- This part keeps a handwheel on its shaft, on the tilt drive of a milling table.
- Wheel: aluminium. Its hub ends in a flat face, 46 mm across, at the bottom of a dish 12 mm deep. The bore is 12 mm, with a keyway that reaches 8 mm from the axis.
- Shaft: steel, ending 0.5 mm below the hub's face, with an M5 thread on its axis.
- The cap must press on the hub, never on the shaft, and cover bore and keyway against chips.
- Everything, the screw's head included, stays inside the dish, with nothing to catch a hand or sleeve.
- Load: the screw's tension, and up to 60 N of pull from the user.
- Wet with coolant and oil.
- 300 a year; removed with a hexagon key.

A plain disc meets this. It spans the bore and rests on the hub, and one M5 screw pulls it towards the shaft. The 0.5 mm gap above the shaft's end makes sure that the force goes into the hub.

It is turned from 6061 aluminium and tumbled. The wheel is aluminium too, so the two do not corrode each other in coolant.

The cap is 44 mm across, so it nearly fills the flat and leaves about 1 mm to the slope of the dish. That covers the keyway and bears on a wide ring of the hub, from 8 to 22 mm radius.

A thickness of 4 mm takes the whole countersink, 2.9 mm deep, with a 1.1 mm land below it. The screw's head then lies flush, and the cap uses only a third of the dish's depth. The outer edge has a 1 mm chamfer for the hand.

The model, in FreeCAD:

```python
"""Hub cap."""

import FreeCAD as App
import Part
from FreeCAD import Vector

CAP_T = 4
M5_CONE = 2.9


def turn(points):
    """A turned piece from its half section, through (diameter, z)."""
    corners = [Vector(d / 2, 0, z) for d, z in points]
    profile = Part.Face(Part.makePolygon(corners + corners[:1]))
    return profile.revolve(Vector(0, 0, 0), Vector(0, 0, 1), 360)


cap = turn([
    (5.5, 0),
    (5.5, CAP_T - M5_CONE),
    (5.5 + 2 * M5_CONE, CAP_T),
    (44 - 2 * 1, CAP_T),  # 1 mm chamfer
    (44, CAP_T - 1),
    (44, 0),
])

result = cap
Part.show(result)
```
